Stacked 78 mm long, these sheets form the core of a servo rotor that carries magnetic flux and passes 45.1 N m to a 50.06 mm shaft through an 8 mm wide key, 70 mm long, whose top stands 28 mm from the centre. Two rows of eight curved magnets are glued round the core; each magnet spans 43° with an inner radius of 41.05 mm, and the rear row must sit 7.5° round from the front one to smooth the torque. The rotor runs at up to 3000 rpm and should need little balancing, and 1.56 million sheets are needed a year.

One progressive die has to make the whole core, including the offset between the magnet rows. Eight small stops on the 82 mm rim, 1.2 mm wide and 0.8 high, stand between the magnets and place them. The pattern is turned 3.75° from symmetry about the keyway. Sheets laid one way make the front row; turned over, they make the rear row, 7.5° away.

The sheet is 0.5 mm electrical steel with a 50 mm bore, 0.06 mm under the shaft, so the bonded stack goes on hot. The keyway is 8.04 mm wide and reaches 28.3 mm, just clear of the key's top. The key is shorter than the core and leaves part of the keyway empty. A 2.5 mm hole, 30 mm out on the opposite side, takes away a matching weight.

The model, in CadQuery:

```python
"""Rotor lamination."""

import cadquery as cq

CORE_SEAT_D = 50
KEY_W = 8
KEY_H = 7
KEY_DEPTH = 4
SHEET_T = 0.5
POLES, SKEW, ROTOR_OD = 8, 7.5, 82
STOP_W, STOP_H = 1.2, 0.8
COUNTER_HOLE_D, COUNTER_HOLE_Y = 2.5, -30  # in each sheet; it balances what the key leaves empty of its way

KEYWAY_TO = CORE_SEAT_D / 2 - KEY_DEPTH + KEY_H + 0.3
FIRST_POLE = 90 + SKEW / 2


def rotor_sheet_blank():
    """The pattern of stops between the magnets is turned half the skew from symmetry about the keyway: a sheet that is turned over makes the other row."""
    stops = (
        cq.Workplane("XY")
        .polarArray(ROTOR_OD / 2, FIRST_POLE + 180 / POLES, 360, POLES)
        .rect(2 * STOP_H, STOP_W)
        .extrude(SHEET_T)
    )
    return cq.Workplane("XY").circle(ROTOR_OD / 2).extrude(SHEET_T).union(stops)


bore = cq.Workplane("XY").circle(CORE_SEAT_D / 2).extrude(SHEET_T)
keyway = cq.Workplane("XY").center(0, KEYWAY_TO / 2).rect(KEY_W + 0.04, KEYWAY_TO).extrude(SHEET_T)
counter_hole = cq.Workplane("XY").center(0, COUNTER_HOLE_Y).circle(COUNTER_HOLE_D / 2).extrude(SHEET_T)

sheet = rotor_sheet_blank().cut(bore.union(keyway)).cut(counter_hole)

result = sheet
```
